The upper arm of a humanoid robot needs a body that joins its twist drive to the elbow. Heights run down from the shoulder axis. The drive is 54 mm square and 108 mm long, and its turning face looks up at 33 mm; what it turns comes down to that height. Strips 5 mm thick lie in front of it and behind, so the contents measure 54 mm across and 64 mm deep. The strips are faced so that the drive slides in, and each has two M3 threads at 48 mm, 21 mm either side of centre. M3 threads in the drive's front and rear flanks lie 21 mm either side of centre, at depths from 75 to 125 mm. The elbow's crosspiece has its upper face at 165 mm, with a plug of the same 54 x 64 mm, strips included, standing 21 mm up from it. The plug's M3 threads, in front and behind, lie 21 mm either side of centre at 149 and 160 mm. Expect 50 N m in twist or bending. Keep within 75 mm square. Yearly need: 40.

What goes inside is a plain rectangle, so a length of extruded box section does the work of a milled housing. I use 6063-T6, 59 x 68 mm with 2 mm walls. That isn't a stock size: it needs its own die, and 40 tubes a year take only about 5 m, so the die and the smallest run must be priced against a milled housing before it is ordered. It is 55 x 64 mm inside, which leaves 0.5 mm on each side of the drive and fits the strips in depth. An extrusion can be a few tenths of a millimetre off, so the strips are faced to suit their tube.

Strength doesn't set the wall. Fifty newton metres in bending give about 5 MPa, and in twist 50,000 / (2 x 57 x 66 x 2) = 3.3 MPa. The screw holes are the harder case: if the drive's six M3 screws had to carry the twist in bearing, the two in front would work against the four behind, 66 mm apart from wall to wall. Each front screw would press with 50,000 / (66 x 2) = 379 N, or 63 MPa on a 2 mm wall. The alloy yields at about 170 MPa.

The tube is sawn to 127 mm. It starts 5 mm below the turning face and ends on the elbow's crosspiece. Eighteen 3.4 mm holes are drilled in a jig: six for the drive, eight for the plug and four for the strips. All are in the front and rear walls.

The model, in build123d:

```python
"""Arm tube. The origin is on the shoulder axis; z points up, so heights below the axis are negative, and y points backward."""

from dataclasses import dataclass, replace
from build123d import *

X, Y, Z = Vector(1, 0, 0), Vector(0, 1, 0), Vector(0, 0, 1)
BOTH = (1, -1)
ON, UNDER = (Align.CENTER, Align.CENTER, Align.MIN), (Align.CENTER, Align.CENTER, Align.MAX)
CUT = Mode.SUBTRACT


def frame(origin, z_dir, x_dir=None):
    return Plane(origin=origin, x_dir=x_dir, z_dir=z_dir).location


THREADS = {2: (0.4, 2.4, 3.8, 4.5, 1.5), 2.5: (0.45, 2.9, 4.5, 5, 2), 3: (0.5, 3.4, 5.5, 6, 2.5), 4: (0.7, 4.5, 7, 8, 3), 5: (0.8, 5.5, 8.5, 10, 4)}
SUNK_HEAD = 2.24  # head of ISO 10642, in thread diameters


@dataclass(frozen=True)
class Screws:
    """Like screws: their heads bear at the points and look along way; grip is what they pass before their thread."""
    d: float
    length: float
    grip: float
    points: tuple
    way: Vector
    sunk: float = 0  # depth of the counterbore
    flat: bool = False  # countersunk

    @property
    def piece(self):
        return f"{'Countersunk screw' if self.flat else 'Screw'} M{self.d:g}x{self.length:g}"

    @property
    def seats(self):
        return [frame(p, self.way) for p in self.points]

    def moved(self, at):
        return replace(self, points=tuple((at * Pos(p)).position for p in self.points), way=(at * Pos(self.way)).position - at.position)


def screws(d, length, grip, points, way=Z, **more):
    return Screws(d, length, grip, tuple(Vector(p) for p in points), way, **more)


def opposite(front, turn=Rot(Z=180)):
    return [front, front.moved(turn)]


TWIST_DROP = 33


@dataclass(frozen=True)
class Size:
    side: int  # the square of the case
    corner: float  # its chamfer
    screw: float
    bolt_circle: float
    pilot: float
    horn: tuple  # diameter, thickness
    nose: float  # the horn's face to the case
    flange: float
    tie: float  # corner screws, from the axis
    row: float  # flank holes, from the axis
    lip: float
    bearing: tuple  # crossed roller: bore, outside, width
    reducer: float  # outside diameter
    ring_key: float  # the round keys on its rim
    disc: float  # thickness of a cycloid disc
    cycloid: int  # ratio
    carrier: tuple  # thickness of its flange, diameter of its pins in the discs
    spigot: float  # the carrier's, in the horn
    drive_pins: tuple  # circle, diameter
    centre_screw: tuple  # thread, length, seat below the face
    input_shaft: float
    wheel_teeth: int
    gear_room: float
    gear_bore: float
    sensor_angle: float  # where the output encoder's lead runs
    bulkhead: float
    motor: float  # diameter
    motor_screws: tuple  # thread, distance from the motor's axis
    cover: float
    idler: tuple  # ball bearing: name, bore, outside, inner ring's outside
    board: float
    board_screws: float  # from the axis

    @property
    def half(self):
        return self.side / 2

    @property
    def bore(self):
        return self.side - 4

    @property
    def bearing_top(self):
        return -(self.horn[1] + RUNNING_GAP + self.lip)

    @property
    def bearing_foot(self):
        return self.bearing_top - self.bearing[2]

    @property
    def race(self):
        return sum(self.bearing[:2]) / 2

    @property
    def pin_circle(self):
        return 0.6 * self.reducer

    @property
    def gear_centres(self):
        return MODULE * (self.wheel_teeth + PINION_TEETH) / 2

    @property
    def wheel_phase(self):
        """Turns a gap of the spur wheel toward the pinion."""
        return 180 / self.wheel_teeth - 90

    @property
    def keyway(self):
        """Width, and height above the input's axis."""
        return self.input_shaft - 3 if self.input_shaft > 4 else 1.5, self.input_shaft / 2 + 0.8

    @property
    def motor_face(self):
        return -(self.nose + self.gear_room + self.bulkhead)


@dataclass(frozen=True)
class Servo:
    name: str
    size: Size
    length: float
    holes: tuple  # flank holes, behind the case's front
    motor_length: float
    rated: float  # N m
    peak: float
    offset: bool = False  # the motor lies beside the reducer
    shaft: float = 4  # the motor's


RUNNING_GAP = 0.5
MODULE = 0.3
PINION_TEETH = 12
BIG = Size(side=54, corner=3, screw=3, bolt_circle=36, pilot=22, horn=(44, 5.5), nose=32, flange=5, tie=22, row=21, lip=2, bearing=(25, 41, 8), reducer=47, ring_key=5, disc=4,
           cycloid=118, carrier=(4, 6), spigot=10, drive_pins=(17, 4), centre_screw=(5, 12, 3), input_shaft=5, wheel_teeth=51, gear_room=7, gear_bore=36, sensor_angle=128, bulkhead=4,
           motor=30, motor_screws=(2.5, 10), cover=6, idler=("6803", 17, 26, 19.9), board=47, board_screws=19.5)
S100 = Servo("100 W", BIG, 108, (10, 20, 30, 40, 50, 60), 47, 25.3, 50)


def flank_screws(servo, at, holes, length, grip, rows=BOTH):
    """Screws into both flanks of a servo that stands at this place."""
    size = servo.size
    return [screws(size.screw, length, grip, [(i * (size.half + grip), j * size.row, -size.nose - s) for s in holes for j in rows], X * i).moved(at) for i in BOTH]


ARM_TUBE = (59, 68)
ARM_WALL = 2
ARM_TOP = -38
ARM_FOOT = -165
ARM_PACKING = 5
TWIST_SERVO = frame((0, 0, -TWIST_DROP), Z, Y)
ARM_PACKING_SCREWS = opposite(screws(3, 6, ARM_WALL, [(i * BIG.row, -ARM_TUBE[1] / 2, ARM_TOP - 10) for i in BOTH], -Y))
ARM_SERVO_SCREWS = [flank_screws(S100, TWIST_SERVO, holes, 12, ARM_WALL + ARM_PACKING)[k] for k, holes in enumerate(((10, 60), (10,)))]  # behind, in front
ARM_SPIGOT_SCREWS = opposite(screws(3, 12, ARM_WALL + ARM_PACKING, [(i * BIG.row, -ARM_TUBE[1] / 2, ARM_FOOT + z) for i in BOTH for z in (5, 16)], -Y))


def block(xs, ys, zs, mode=Mode.ADD):
    with Locations(tuple((a + b) / 2 for a, b in (xs, ys, zs))):
        Box(*(abs(b - a) for a, b in (xs, ys, zs)), mode=mode)


def span(width, middle=0):
    return middle - width / 2, middle + width / 2


def rounded(width, height, radius, at=((0, 0),)):
    with BuildSketch() as sketch:
        with Locations(*at):
            RectangleRounded(width, height, radius)
    return sketch.sketch


def prism(sketch, plane, start, end, mode=Mode.ADD):
    extrude(plane.offset(start) * sketch, end - start, dir=plane.z_dir, mode=mode)


def clearance(*sets):
    """Through holes for these screws, with their counterbores or countersinks."""
    for s in sets:
        _, hole, _, counterbore, _ = THREADS[s.d]
        with Locations(*s.seats):
            Cylinder(hole / 2, s.grip, align=UNDER, mode=CUT)
            if s.sunk:
                Cylinder(counterbore / 2, s.sunk, align=ON, mode=CUT)
            if s.flat:
                Cone(hole / 2, SUNK_HEAD * s.d / 2, (SUNK_HEAD * s.d - hole) / 2, align=UNDER, mode=CUT)


with BuildPart() as tube:
    prism(rounded(*ARM_TUBE, ARM_WALL), Plane.XY, ARM_FOOT, ARM_TOP)
    block(*(span(size - 2 * ARM_WALL) for size in ARM_TUBE), (ARM_FOOT, ARM_TOP), CUT)
    clearance(*[replace(s, grip=ARM_WALL) for s in ARM_PACKING_SCREWS + ARM_SERVO_SCREWS + ARM_SPIGOT_SCREWS])

result = tube.part
```
